- Stiffens one side of a rotating boom that has a mast at one end and a counterweight at the other.
- Datum: y from the axis of rotation, z down from the boom's top, x outward from the boom's side plate. That plate is steel, 9.5 mm thick and at least 120 mm deep.
- On top, a flat hub plate of 300 mm radius rests on boom and beam at z 0.
- Mast side: a hoist motor begins at y 916, between x 18 and 146. Its fan needs air.
- Other side: the counterweight's face is at y 1,090.
- A 10 mm motor cable enters through a 60 mm hole in the side plate, 216 mm from the axis on the mast side and 60 mm down. It runs inside to the motor.
- Load: 600 N m of sideways bending at each start, at 50 rpm duty.
- 30 machines a year, one each.

Sideways bending and twist call for a closed section set out from the side plate. I get one from a folded channel whose open side is welded to that plate. It is 120 mm high and reaches 112 mm out, laser-cut and bent from 4.76 mm S235, and powder coated with the boom. Its top flange lies flush with the boom's top and supports the hub plate.

Both ends are mitred. On the mast side the flanges reach y 900 at the side plate, but the outer wall stops at 745. Along the boom, this leaves 16 mm to the motor at the tip and 171 mm at the outer wall, so the fan can draw air. On the other side the beam runs from 745 at the outer wall to 1,080 at the plate, 10 mm short of the counterweight.

Thirteen 60 mm holes at 108 mm pitch lighten the outer wall and let fingers guide the cable. The lower flange has two slots, 40 mm wide.

The model, in CadQuery:

```python
"""Rear beam. The origin lies on the axis of rotation, level with the boom's top; z points up, and the mast is toward -y.
The beam lies toward -x, and the side plate's outer face is at x = -102.57."""

import cadquery as cq

T3 = 3.04
T5 = 4.76
T10 = 9.53
BEND_R = 6
BEAM_H = 120
BEAM_X = 215
BEAM_END = 745
BOOM_HOLE_D = 60
BOOM_HOLE_PITCH = 108
BOOM_HOLES = 13
BOOM_SLOT_X, BOOM_SLOT_W = 150, 40
WEIGHT_Y = 1090
MAST_R = 1180
MAST_W = 180
MAST_X = MAST_W / 2
CHEEK_X = MAST_X + T3  # from the boom's middle to the inner face of the side plate; on this beam's side there is room for a shim

mast_end = -BEAM_END
mast_tip = -900
slots = ((-720, -500), (-170, -30))

outer_r = BEND_R + T5
root, bend = CHEEK_X + T10, BEAM_X - outer_r

# The section of the folded sheet, with its bend radii
beam = (
    cq.Workplane("XZ")
    .moveTo(-root, 0)
    .lineTo(-bend, 0)
    .tangentArcPoint((-BEAM_X, -outer_r), relative=False)
    .lineTo(-BEAM_X, -BEAM_H + outer_r)
    .tangentArcPoint((-bend, -BEAM_H), relative=False)
    .lineTo(-root, -BEAM_H)
    .lineTo(-root, -BEAM_H + T5)
    .lineTo(-bend, -BEAM_H + T5)
    .tangentArcPoint((-BEAM_X + T5, -BEAM_H + outer_r), relative=False)
    .lineTo(-BEAM_X + T5, -outer_r)
    .tangentArcPoint((-bend, -T5), relative=False)
    .lineTo(-root, -T5)
    .close()
    .extrude(MAST_R + 100, both=True)
)

plan = (
    cq.Workplane("XY")
    .polyline([
        (-root, mast_tip),
        (-bend, mast_end),
        (-BEAM_X, mast_end),
        (-BEAM_X, BEAM_END),
        (-bend, BEAM_END),
        (-root, WEIGHT_Y - 10),
    ])
    .close()
    .extrude(-BEAM_H)
)
beam = beam.intersect(plan)

holes = (
    cq.Workplane("YZ", origin=(0, 0, -BEAM_H / 2))
    .rarray(BOOM_HOLE_PITCH, 1, BOOM_HOLES, 1)
    .circle(BOOM_HOLE_D / 2)
    .extrude(-BEAM_X)
)
beam = beam.cut(holes)

for start, end in slots:
    slot = (
        cq.Workplane("XY", origin=(-BOOM_SLOT_X, (start + end) / 2, -BEAM_H))
        .slot2D(end - start, BOOM_SLOT_W, 90)
        .extrude(T5)
    )
    beam = beam.cut(slot)

result = beam
```
